Two steel plates carry a breaker's spring mechanism, and one member must both hold them apart and stop the closing levers at the end of their stroke.

- The plates' inner faces are 86 mm apart; the plates are 3 thick, with a 6.6 mm hole each on the member's axis for an M6 x 12 bolt.
- Measured from the middle between the plates, two levers occupy x 20 to 26 on either side. Their rounded ends come to rest 6 mm from the axis.
- At rest the closing spring holds them there with 770 N in all. When the breaker closes they arrive with a blow, thousands of times in its life.
- Greased, indoors.
- One in each breaker: 2,000 a year.

A round bar does both jobs: its shoulders space the plates and its side is the stop. The levers rest 6 mm from the axis, so it is 12 in diameter, and a round face suits their rounded ends whichever way the bar is turned.

At rest each lever presses with 385 N, 20 mm from its plate. The moment is 7.7 N m, and 7700/170 gives 45 MPa. The blow is many times the resting force and is hard to predict, so the bar is tempered 42CrMo4, which leaves a factor of more than ten to its yield point.

Friction alone would not hold it. An M6 bolt of class 8.8 clamps with about 9 kN, and at a friction of 0.15 that holds 1.35 kN at each end, only 3.5 times the resting 385 N. The blow could shift a plain-ended bar 0.3 mm in 6.6 mm holes and in time work the bolts loose. So each end has a spigot 8 in diameter and 2.8 long, beyond the 86 mm between the plates. The plates' designer is asked for a reamed 8 mm hole, H7, in each plate in place of the 6.6 mm one. The spigot is h8 over its zinc, which leaves it at most 0.04 mm of play. Behind its chamfer it bears on 2.3 mm of the plate, and mild steel yields there at 8 x 2.3 x 235 = 4.3 kN, 11 times the resting force; the friction comes on top.

A flanged button-head screw M6 x 10 takes the place of each bolt. Its flange covers the wider hole and its head stands 3.3 mm out; the bolt's head on a washer would stand 5.6 mm out, and the charging handle swings past 6 mm from the plate. The flange is 13.6 across and would come within 0.2 mm of the front cover's wall beside the handle's slot, so the cover's designer is asked to end that wall 1 mm sooner.

It is turned to 86 mm between the shoulders and 91.6 over all, with both shoulders faced square, since they set the plates parallel. Each end is tapped M6, 12 deep. The spigot stops 0.2 mm short of the plate's outer face, so the screw clamps the plate; it reaches 9.8 mm into the thread, and so clamps before it bottoms. Round the thread the spigot's wall is 1 mm thick. The screw's 9 kN on its 22 mm2 gives 410 MPa, less than half of the 900 MPa at which the tempered steel yields. Half-millimetre chamfers and zinc plating finish it.

CAD program (build123d, mm):

```python
"""Tie bar. A round bar with a tapped spigot at each end. Its axis is z, and z = 0 is one plate's inner face; the middle between the plates is z = 43."""

from math import dist
from build123d import *

ZERO = (0, 0)
REAR = (0, 1, 0)
UP = (0, 0, 1)
CUT = Mode.SUBTRACT
GRIP = 0.03  # on a shaft that is pressed in
LEAD = 0.5  # chamfer on the end of a shaft
PLATE_IN = 43
PLATE_T = 3
PLATE_OUT = PLATE_IN + PLATE_T
TIE_SPIGOT = (8, 2.8)  # diameter (h8, in a reamed hole) and length, which ends inside the plate
GEAR_PLATE_X = (102, 153)
SPACERS = {  # diameter, length, thread
    "Tie bar": (12, 2 * PLATE_IN, 6), "Trunnion": (12 + GRIP, 2 * PLATE_IN, 6),
    "Gear spacer": (10, GEAR_PLATE_X[1] - GEAR_PLATE_X[0] - PLATE_T, 5), "Tie rod": (10, GEAR_PLATE_X[0] - PLATE_OUT, 5),
}


def outline(*points, r=0):
    """A polygon whose corners are rounded by r, or by a point's third number."""
    clockwise = sum((b[0] - a[0]) * (b[1] + a[1]) for a, b in zip(points, points[1:] + points[:1])) > 0
    with BuildSketch() as s:
        Polygon(*[p[:2] for p in (points[::-1] if clockwise else points)], align=None)
        for radius in {p[2] if len(p) > 2 else r for p in points} - {0}:
            corners = [p for p in points if (p[2] if len(p) > 2 else r) == radius]
            fillet([v for v in s.vertices() if any(dist((v.X, v.Y), p[:2]) < 1e-4 for p in corners)], radius)
    return s.sketch


def discs(points, d):
    with BuildSketch() as s, Locations(*points):
        Circle(d / 2)
    return s.sketch


def prism(plane, sketch, length, mode, taper):
    if not taper:
        return extrude(plane * sketch, length, mode=mode)
    drafted = extrude(sketch, abs(length), taper=taper, mode=Mode.PRIVATE)
    return add(plane * (drafted if length > 0 else drafted.mirror(Plane.XY)), mode=mode)


def along_z(sketch, z0, z1, mode=Mode.ADD, taper=0):
    """Extrudes a sketch in (x, y)."""
    return prism(Plane.XY.offset(z0), sketch, z1 - z0, mode, taper)


def turned(axis, start, *steps, lead=(0, 0)):
    """Revolves steps of (diameter, end) that follow each other along the axis from start; lead chamfers the two ends."""
    profile = [(start, 0)]
    for d, end in steps:
        profile += [(profile[-1][0], d / 2), (end, d / 2)]
    if lead[0]:
        profile[1:2] = [(start, steps[0][0] / 2 - lead[0]), (start + lead[0], steps[0][0] / 2)]
    if lead[1]:
        profile[-1:] = [(end - lead[1], d / 2), (end, d / 2 - lead[1])]
    plane = Plane((0, 0, 0), x_dir=axis.direction, z_dir=REAR if axis == Axis.Z else UP)
    return revolve(plane * outline(*profile, (end, 0)), axis)


name = "Tie bar"

d, length, thread = SPACERS[name]
spigot_d, reach = TIE_SPIGOT
with BuildPart() as p:
    turned(Axis.Z, -reach, (spigot_d, 0), (d, length), (spigot_d, length + reach), lead=(LEAD, LEAD))
    along_z(discs([ZERO], thread), -reach, 12 - reach, CUT)
    along_z(discs([ZERO], thread), length + reach - 12, length + reach, CUT)

result = p.part
```
